A pinion for the shaft of a 12 mm coreless motor: 19,300 rpm, 1.5 mNm in normal work and 2 mNm at the current limit.

Take the shaft's end as zero and measure toward the motor. The shaft is 1.5 mm across, with a flat 0.55 mm from its axis over the first 3.2 mm. The mating plastic gear has 18 teeth, module 0.3, 20°, profile shift −0.35, and lies from 0.5 to 1.8 mm at 4.2 mm centres. Another wheel, 6.7 mm across, turns on an axis 5.04 mm away and reaches up to 0.3 mm. The pinion must not touch it.

The motor's bearings are tiny and can't take a pressing force. The gears run in grease. We fit 5,000 a year.

Centres of 4.2 mm at module 0.3 leave 10 teeth for the pinion. A shift of +0.35 thickens their thin roots and balances the gear's −0.35, so the centres stay as given.

At 2 mNm the teeth carry 2/1.5 = 1.3 N, which PA6 bears, and nylon runs quietly at this speed. It is moulded, teeth and bore in the same half of the tool so that they run true.

The neighbouring wheel's tip circle overlaps the pinion's by about 0.2 mm. A plain hub, 2.4 mm across and 0.7 long, therefore comes first. It clears that wheel, and the teeth start 0.4 mm ahead of it. They are 1.5 mm wide and overlap the gear by 1.1.

The bore is a D, 0.02 mm larger than the shaft all round. The flat carries the torque and adhesive fills the gap, so nothing is pressed.

CAD program (build123d, mm):

```python
"""Motor pinion. The shaft's flat drives it; adhesive keeps it in place, so that no press loads the motor's bearings."""

import math
from build123d import *

SIDES = (-1, 1)
SHAFT_D = 1.5
SHAFT_FLAT = 0.55
SHAFT_BOND = 0.02
MODULE = 0.3
PINION_TEETH = 10
PRESSURE_ANGLE, SHIFT, BACKLASH = 20, 0.35, 0.02
TOPPING = 0.03                                  # off the pinions' tips, which leaves them 0.13 wide
MOTOR_PINION_W, MOTOR_HUB_D, MOTOR_HUB_L = 1.5, 2.4, 0.7    # the hub keeps the teeth ahead of the second wheel's
BASE = (Align.CENTER, Align.CENTER, Align.MIN)


def level(z):
    """Level sketch plane, with coordinates (x, y)."""
    return Plane.XY.offset(z)


def span(u, v, r=0, mode=Mode.ADD):
    """Rectangle between two pairs of limits in the open sketch."""
    with Locations((sum(u) / 2, sum(v) / 2)):
        size = abs(u[1] - u[0]), abs(v[1] - v[0])
        return RectangleRounded(*size, r, mode=mode) if r else Rectangle(*size, mode=mode)


def both(y):
    return -y, y


def tip_radius(count):
    """Pinions are shifted out and topped, wheels shifted in."""
    return MODULE * (count / 2 + 1) + (MODULE * SHIFT - TOPPING if count == PINION_TEETH else -MODULE * SHIFT)


def teeth(count, shift):
    """Involute spur gear outline with a tooth on +X."""
    alpha, pitch_r = math.radians(PRESSURE_ANGLE), MODULE * count / 2
    base_r, tip_r, root_r = pitch_r * math.cos(alpha), tip_radius(count), pitch_r - MODULE * (1.25 - shift)
    involute = lambda r: math.tan(a := math.acos(min(1, base_r / r))) - a
    half = (MODULE * (math.pi / 2 + 2 * shift * math.tan(alpha)) - BACKLASH) / (2 * pitch_r) + involute(pitch_r)
    foot_r = max(base_r, root_r)
    radii = [foot_r + (tip_r - foot_r) * (k / 4) ** 1.5 for k in range(5)]
    polar = lambda r, a: (r * math.cos(a), r * math.sin(a))
    with BuildSketch() as gear:
        with BuildLine():
            for k in range(count):
                mid, step = 2 * math.pi * k / count, 2 * math.pi / count
                flanks = [[polar(r, mid + s * (half - involute(r))) for r in radii] for s in SIDES]
                root = half - involute(foot_r)
                for s, flank in zip(SIDES, flanks):
                    Spline(flank)
                    if root_r < base_r:
                        Line(polar(root_r, mid + s * root), flank[0])
                ThreePointArc(flanks[0][-1], polar(tip_r, mid), flanks[1][-1])
                ThreePointArc(polar(root_r, mid + root), polar(root_r, mid + step / 2), polar(root_r, mid + step - root))
        make_face()
    return gear.sketch


def d_bore(radius, flat):
    """Round bore with a flat on +X."""
    with BuildSketch() as section:
        Circle(radius)
        span((flat, 2 * radius), both(radius), mode=Mode.SUBTRACT)
    return section.sketch


with BuildPart() as pinion:
    Cylinder(MOTOR_HUB_D / 2, MOTOR_HUB_L, align=BASE)
    extrude(level(MOTOR_HUB_L) * teeth(PINION_TEETH, SHIFT), MOTOR_PINION_W)
    extrude(d_bore(SHAFT_D / 2 + SHAFT_BOND, SHAFT_FLAT + SHAFT_BOND), MOTOR_HUB_L + MOTOR_PINION_W, mode=Mode.SUBTRACT)

result = pinion.part
```
